The shaft of a vehicle's traction motor joins rotor, holding brake and gearbox. 300 a year.

Places along the axis, in mm from the outer face of the brake-side bearing, towards the gearbox:
- Encoder magnet, bore 10, glued: −50 to −41
- Brake hub, bore 20, with a 6 × 6 × 18 key: −30 to −6; a circlip outside it and a loose spacer inside
- Bearing 6204: 0 to 14
- Rotor, bore 30, pressed on, with an 8 × 7 × 40 key: 46 to 108
- Bearing 6205: 127 to 142
- Lip seal for a 25 mm shaft, with gearbox oil outside: 144 to 151
- Gearbox sleeve, bore 20, with a 6 × 6 × 22 key: 154 to 187

Torque: 28 N m peak from the motor, 32 N m from the brake. Speed: up to 5,000 rpm. Rotor and bearings must run true to each other.

The diameters rise from both ends to a 33 mm collar between rotor and front bearing, so every part slides on from its own side, and bearings, rotor and gearbox sleeve each meet a shoulder. The shaft is 235 mm long, turned from heat-treated 42CrMo4; the keyways are milled.

The brake's 32 N m runs the whole way to the gearbox. The weakest sections are the 20 mm ends, which the keyways leave 16.5 mm deep: 36 MPa in shear. The brake's key is the most loaded. It has 12 mm of straight flank, 2.5 mm high, and 3.2 kN on it give 107 MPa.

At 5,000 rpm the seal's lip rubs at 6.5 m/s, and grit in the oil would wear a groove into soft steel. A 10 mm band under the lip is therefore induction-hardened to 55 HRC and ground without lead, since spiral marks would pump oil. Both bearing seats and the rotor's seat are ground in the same holding, so they run true.

The rotor's seat is 0.03 mm oversize for the press fit. A groove holds the brake hub's circlip.

The part in FreeCAD (millimetres):

```python
"""Motor shaft. z runs along its axis towards the gearbox; the outer face of the brake-side bearing lies at z = 65."""

import FreeCAD as App
import Part
from FreeCAD import Vector

PRESS, BALL_FIT = 0.03, 0.012  # interference of the rotor, and of the ball bearings (k5)
INPUT_AT = 219
MOTOR_BACK = 61
SHAFT_END = 250
STACK = (111, 173)
FRONT_BEARING = 192
BACK_BEARING = 65
BRAKE_L = 36
BRAKE_HUB, CLIP_GROOVE = (35, 59), (19, 1.3)  # the groove's diameter and width to DIN 471
ROTOR_KEY, BRAKE_KEY, INPUT_KEY = (8, 7, 40, 142, 30), (6, 6, 18, 47, 20), (6, 6, 22, 235, 20)  # DIN 6885: width, height, length, place, shaft


def lathe_section(corners):
    """Half of a round piece about z: diameter, z and perhaps a chamfer."""
    places = [Vector(d / 2, 0, z) for d, z, *size in corners]
    points = []
    for i, (d, z, *size) in enumerate(corners):
        corner = places[i]
        if size:
            for neighbour in (places[i - 1], places[(i + 1) % len(places)]):
                points.append(corner + (neighbour - corner).normalize() * size[0])
        else:
            points.append(corner)
    return Part.Face(Part.makePolygon(points + [points[0]]))


def sleeve(bore, d, length):
    return Part.makeCylinder(d / 2, length).cut(Part.makeCylinder(bore / 2, length))


BRAKE_BACK = MOTOR_BACK - BRAKE_L
MOTOR_SHAFT = [(0, BRAKE_BACK - 10), (10, BRAKE_BACK - 10, 0.5), (10, BRAKE_BACK + 6), (20 + BALL_FIT, BRAKE_BACK + 6, 0.5), (20 + BALL_FIT, BACK_BEARING + 14), (26, BACK_BEARING + 14, 0.3), (26, STACK[0] - 2),
               (30 + PRESS, STACK[0] - 2, 1), (30 + PRESS, STACK[1]), (33, STACK[1]), (33, FRONT_BEARING, 0.3), (25 + BALL_FIT, FRONT_BEARING), (25 + BALL_FIT, INPUT_AT, 1),
               (INPUT_KEY[4] - 0.03, INPUT_AT), (INPUT_KEY[4] - 0.03, SHAFT_END, 1), (0, SHAFT_END)]


def key_floor(key):
    return key[4] / 2 - key[1] / 2 - 0.5


def key_slot(key):
    """The round-ended seat of a key, open towards +y."""
    width, height, length, place, _ = key
    r, y = width / 2, key_floor(key)
    low, high = place - length / 2 + r, place + length / 2 - r
    a, b = Vector(-r, y, low), Vector(r, y, low)
    c, d = Vector(r, y, high), Vector(-r, y, high)
    wire = Part.Wire([
        Part.Arc(a, Vector(0, y, low - r), b).toShape(),
        Part.LineSegment(b, c).toShape(),
        Part.Arc(c, Vector(0, y, high + r), d).toShape(),
        Part.LineSegment(d, a).toShape(),
    ])
    return Part.Face(wire).extrude(Vector(0, height, 0))


shaft = lathe_section(MOTOR_SHAFT).revolve(Vector(0, 0, 0), Vector(0, 0, 1), 360)
shaft = shaft.cut(sleeve(CLIP_GROOVE[0], 22, CLIP_GROOVE[1]).translated(Vector(0, 0, BRAKE_HUB[0] - CLIP_GROOVE[1])))
for key in (ROTOR_KEY, BRAKE_KEY, INPUT_KEY):
    shaft = shaft.cut(key_slot(key))

result = shaft
Part.show(result)
```
